We need a gear wheel that drives the innermost of three nested shafts in a robot's arm, 400 a year. Levels run forward from the gearbox cover's joint face. The shaft's seat is 11.012 mm in diameter, from 13 to 24 mm, with a small shoulder, 11.95 mm in diameter, in front, a circlip behind and a 4 × 10 mm key. The next shaft out begins at 25 mm, and the wheel on it at 28 mm. The driving pinion has 34 teeth of module 1, 20° pressure angle, on a parallel axis 56 mm away. Its teeth reach from 12 to 25 mm and thicken toward the cover by 1° on each flank. A spring pushes the pinion forward to take out all play, and it floats 1 mm each way. The shaft needs 5 N m at peak. The wheel must sit without any play on its shaft, yet come off again for repairs inside the gearbox.

A centre distance of 56 mm at module 1 leaves 2 × 56 − 34 = 78 teeth, 80 mm over the tips.

Its flanks also lean by 1°, but thicken forward. When the spring pushes the pinion forward, the two wedges close and the play goes.

The face is 11 mm wide, the full length of the seat. The pinion is 2 mm wider, so it covers the wheel at both ends of its float.

The wheel is turned from 16MnCr5 bar, hobbed and case-hardened, then ground in the bore and on the flanks.

Its 11 mm bore is shrunk onto the 11.012 mm seat, so it cannot rock on its key. Should the shrink fit slip, the key takes 5 / 0.0055 = 909 N on 6 × 1.5 mm, about 100 MPa. Two 10 mm holes on a 50 mm circle take a puller, whose toes have 4 mm of room before the next wheel. The pinion must come off first, because the wedges jam if the wheel is drawn back past it.

The shoulder is only 11.95 mm in diameter. A 45° lead-in 0.5 mm long would open the bore to 12 mm and leave the wheel no flat face to stop against. At the front the lead-in therefore leans by only 25° to the axis. Over the same 0.5 mm it opens to 11.47 mm, which leaves a ring 0.24 mm wide on the shoulder. It clears a radius of 0.2 mm in the corner of the shaft, and the shaft's designer is asked to allow no more there.

The model, in FreeCAD:

```python
"""Turn wheel."""

import math
import FreeCAD as App
import Part
from FreeCAD import Vector

LEAD = 0.5  # lead-in chamfer
KEY_WIDTH, KEY_IN_HUB = 4, 1.8
MODULE, TEETH, TAPER = 1, 78, 1
Z0, Z1 = 13, 24
BORE = 11
PULLER_HOLE = 10


def polar(r, angle):
    return (r * math.cos(math.radians(angle)), r * math.sin(math.radians(angle)))


def slope(angle):
    return math.tan(math.radians(angle))


def flipped(points):
    """The same outline on the other side of the x axis."""
    return [(x, -y) for x, y in points[::-1]]


tip_d = MODULE * (TEETH + 2)
root_d = tip_d - 4.5 * MODULE


def half_tooth(r, thin):
    """Half the angle that an involute tooth of 20 degrees takes up at radius r."""
    pressure, pitch_r = math.radians(20), MODULE * TEETH / 2
    there = math.acos(min(pitch_r * math.cos(pressure) / r, 1))
    thick = MODULE * math.pi / 2 - thin
    return math.degrees(thick / 2 / pitch_r + math.tan(pressure) - pressure - math.tan(there) + there)


def tooth_gap(thin, z):
    """The gap on +x. It reaches a little past the tips; the blank gives their size."""
    root, tip = root_d / 2, tip_d / 2 + 0.03 * MODULE
    flank = [polar(r, 180 / TEETH - half_tooth(r, thin)) for r in (root, (root + tip) / 2, tip)]
    a, b, c = [Vector(x, y, z) for x, y in flank]
    d, e, f = [Vector(x, y, z) for x, y in flipped(flank)]
    return Part.Wire([
        Part.Arc(a, b, c).toShape(),
        Part.Arc(c, Vector(tip, 0, z), d).toShape(),
        Part.Arc(d, e, f).toShape(),
        Part.LineSegment(f, a).toShape(),
    ])


# the slim lead-in in front leaves a flat face for the shaft's low shoulder
section = [
    (tip_d / 2 - LEAD, Z0),
    (tip_d / 2, Z0 + LEAD),
    (tip_d / 2, Z1 - LEAD),
    (tip_d / 2 - LEAD, Z1),
    (BORE / 2 + LEAD * slope(25), Z1),
    (BORE / 2, Z1 - LEAD),
    (BORE / 2, Z0 + LEAD),
    (BORE / 2 + LEAD, Z0),
]
profile = Part.Face(Part.makePolygon([Vector(r, 0, z) for r, z in section + section[:1]]))
wheel = profile.revolve(Vector(0, 0, 0), Vector(0, 0, 1), 360)

# Broached along a bore, toward +x.
keyway = Part.makeBox(BORE / 2 + KEY_IN_HUB, KEY_WIDTH, Z1 - Z0, Vector(0, -KEY_WIDTH / 2, Z0))
wheel = wheel.cut(keyway)

puller_r = (TEETH - 28) / 2
for y in (puller_r, -puller_r):
    wheel = wheel.cut(Part.makeCylinder(PULLER_HOLE / 2, Z1 - Z0, Vector(0, y, Z0)))

change = (Z1 - Z0) * slope(TAPER)
gap = Part.makeLoft([tooth_gap(change, Z0), tooth_gap(-change, Z1)], True, True)
gaps = [gap.rotated(Vector(0, 0, 0), Vector(0, 0, 1), 360 * k / TEETH) for k in range(TEETH)]

result = wheel.cut(gaps)
Part.show(result)
```
